- Moving plate of a spring-applied holding brake, one per motor, 30,000 motors a year.
- Springs push it forward against a friction disc; a coil pulls it back 0.15 mm onto the magnet body.
- Datum: the shaft axis and the magnet's pole face.
- Pole face: inner ring from 21 to 34 mm diameter, outer ring from 52 to 68 mm.
- Six springs, 4.6 mm across, on a 60 mm circle at 0°, 60° and so on; 280 N in all.
- Three fixed spacers of 5 mm diameter on the same circle at 30°, 150° and 270°. They take its torque, 1.9 N m, with at most 0.4° of play.
- The spacers' length will be matched to this plate's thickness.
- Friction disc: 54 mm outside, 34.6 mm inside.
- A 20 mm shaft turns through the middle. The housing leaves 68.4 mm.

The plate has to carry flux, slide freely and stay flat. Mild steel does the first, and a blank ground on both faces does the rest, since any error in thickness goes straight into the 0.15 mm gap.

It is 4.8 mm thick. At the edge of the inner pole the flux crosses 2π × 17 × 4.8 = 513 mm², about the same as the 528 mm² of pole face that it covers, so the plate is no bottleneck.

Three notches open to the rim fit round the spacers. They are 5.15 mm wide, which gives 0.15 mm at 30 mm radius, or 0.29° of play. The torque puts only 63 N on them together. The notches lie between the springs, so all six press on full metal.

The outside is 67 mm, which covers the springs and clears the housing. The 22 mm bore leaves 1 mm round the shaft.

The part in FreeCAD (millimetres):

```python
"""Brake armature. Z = 0 is its face toward the magnet, 0.15 mm in front of the pole face while the brake holds; Z points to the friction disc."""

import FreeCAD as App
import Part
from FreeCAD import Vector
from math import hypot

BRAKE_D = 68
ARMATURE_T = 4.8
ARMATURE_BORE = 22
NOTCH_PLAY = 0.15
BRAKE_PCD = 60
SPACER_D = 5
SPACER_ANGLES = (30, 150, 270)

origin = Vector(0, 0, 0)
z_axis = Vector(0, 0, 1)

# the seam of the rim lies in the first notch
plate = Part.makeCylinder(BRAKE_D / 2 - 0.5, ARMATURE_T).rotated(origin, z_axis, SPACER_ANGLES[0])

# the spacers guide it and take the torque
r = (SPACER_D + NOTCH_PLAY) / 2
x_in = BRAKE_PCD / 2
x_out = x_in + 2 * SPACER_D
p1 = Vector(x_in, r, 0)
p2 = Vector(x_in, -r, 0)
p3 = Vector(x_out, -r, 0)
p4 = Vector(x_out, r, 0)
outline = Part.Wire([
    Part.Arc(p1, Vector(x_in - r, 0, 0), p2).toShape(),
    Part.LineSegment(p2, p3).toShape(),
    Part.LineSegment(p3, p4).toShape(),
    Part.LineSegment(p4, p1).toShape(),
])
notch = Part.Face(outline).extrude(Vector(0, 0, ARMATURE_T))
for angle in SPACER_ANGLES:
    plate = plate.cut(notch.rotated(origin, z_axis, angle))
plate = plate.removeSplitter()

# upright edges where the notches meet the rim
corners = [
    e for e in plate.Edges
    if abs(e.CenterOfMass.z - ARMATURE_T / 2) < 0.01
    and hypot(e.CenterOfMass.x, e.CenterOfMass.y) > BRAKE_PCD / 2 + 2
]
plate = plate.makeFillet(1, corners)

result = plate.cut(Part.makeCylinder(ARMATURE_BORE / 2, ARMATURE_T))
Part.show(result)
```
